- Job: hold and guide the sliding post that carries one end of a racked barbell.
- Datum: its open top, the mouth. Its foot is welded on a 50 mm wide runner.
- The post is 45 mm square. A shoe on its tail measures 46.4 mm across, flaring to about 46.7, and sinks up to 793 mm below the mouth.
- A plastic collar caps the mouth: 50.6 mm square inside its skirt, with a 47 mm square liner inside the tube. Two opposite barbs, 4 mm wide, catch 6.9 mm down on the left and right sides.
- A threaded boss with a 26 mm foot is welded on the rear, 53 mm down; an M16 screw passes through it to the post.
- A tie meets the front with its top edge 382 mm down; a brace meets the rear lower down.
- Loads: 1,766 N down at the boss; 300 N rearward, 887 mm above the mouth.
- 20,000 a year, indoors.

The collar and shoe call for a 47 mm bore inside a 50 mm outside, so the wall is 1.5 mm. The question is whether that is strong enough. Just above the tie the knock makes 300 N x 1,269 mm = 381 Nm; over a section modulus of 4,430 mm³ that is 86 MPa. I choose S355, which leaves a good reserve for rough racking.

The length is 795 mm, so the shoe stops 2 mm short of the runner at the lowest setting.

Precision welded tube is sawn square and drilled in a jig. One 17 mm hole goes through the rear wall only, 53 mm down, and clears the M16 screw; the thread itself is in the boss, as 1.5 mm of wall can't hold one. Two 8 mm holes face each other in the side walls, 10 mm down. The barbs snap into them, so the collar needs no screws.

The part in CadQuery (millimetres):

```python
"""Tall upright."""

import cadquery as cq

TUBE = 50
TUBE_R = 3
OUTER_WALL = 1.5
TALL_L = 795
PIN_DROP = 53  # from the outer tube's mouth
LATCH_D = 8
COLLAR_LATCH = 10
BOSS_HOLE = 17


def square_tube(size, wall, length):
    bore = size - 2 * wall
    outer = cq.Workplane("XY").rect(size, size).extrude(length).edges("|Z").fillet(TUBE_R)
    inner = cq.Workplane("XY").rect(bore, bore).extrude(length).edges("|Z").fillet(TUBE_R - wall)
    return outer.cut(inner)


PIN_HOLE = (PIN_DROP, BOSS_HOLE)
length = TALL_L
rear_holes = [PIN_HOLE]

tube = square_tube(TUBE, OUTER_WALL, -length)
for drop, d in rear_holes:
    tube = tube.cut(cq.Workplane("XZ").center(0, -drop).circle(d / 2).extrude(-TUBE))
tube = tube.cut(
    cq.Workplane("YZ", origin=(0, 0, -COLLAR_LATCH)).circle(LATCH_D / 2).extrude(TUBE, both=True)
)

result = tube
```
